- Backs up a thin plastic bumper skirt where an M4 screw pulls it against a metal block, so that tightening does not dent the skin.
- Datum: the flat face of the block, square to the screw.
- The skirt's inner face lies 5.25 mm from it. The skirt is ABS, 3 mm thick, and curved there to an inside radius of 83 mm.
- Screw: M4, through a 4.5 mm hole in the skirt; about 500 N when tight.
- It must stay with the skirt when that is taken off for service.
- Indoors, near the floor, wiped wet. 800 a year.

This is a plain spacer, so the cheapest form wins: a slice of 12 mm ABS rod, sawn to 5 mm and drilled 4.5 mm.

ABS is the skirt's own material, so one adhesive suits both and the boss stays on the skirt when the screw comes out.

The length leaves 0.25 mm of the gap for glue. That is needed because the end is flat and the skirt is curved: across 12 mm, a radius of 83 mm falls away by 0.2 mm. A much wider boss would need its end shaped to the curve.

The ring has 97 mm² of bearing area, so 500 N presses it with about 5 MPa, well within what ABS carries.

CAD program (build123d, mm):

```python
"""Skirt boss."""

import math
from build123d import *

SKIRT_BOSS = (12, 5)
CLEAR = {2: 2.4, 2.5: 2.9, 3: 3.4, 4: 4.5, 5: 5.5, 6: 6.6, 8: 9, 12: 13}
ADD = Mode.ADD


def border(corners):
    """A closed wire through (u, v), or (u, v, radius), or (u, v, -chamfer)."""
    points, turns = [Vector(c[0], c[1]) for c in corners], []
    for k, (p, c) in enumerate(zip(points, corners)):
        r = c[2] if len(c) > 2 else 0
        u, v = (points[k - 1] - p).normalized(), (points[(k + 1) % len(points)] - p).normalized()
        half = math.radians(u.get_angle(v)) / 2
        run = r / math.tan(half) if r > 0 else -r
        a, b = p + u * run, p + v * run
        turns.append((a, b, [Edge.make_three_point_arc(a, p + (u + v).normalized() * (r / math.sin(half) - r), b)] if r > 0 else [Edge.make_line(a, b)] if r else []))
    return Wire([e for (_, b, turn), (a, _, _) in zip(turns, turns[1:] + turns[:1]) for e in (*turn, Edge.make_line(b, a))])


def turned(profile, at=Location(), mode=ADD):
    """Revolves (radius, z) corners about the z of a place."""
    revolve(at * (Plane.XZ * Face(border(profile))), Axis(at), mode=mode)


outer = SKIRT_BOSS[0]
inner = CLEAR[4]
start = 0
end = SKIRT_BOSS[1]
edge = 0

with BuildPart() as part:
    turned([(inner / 2, start, -edge), (outer / 2, start, -edge), (outer / 2, end, -edge), (inner / 2, end, -edge)])

result = part.part
```
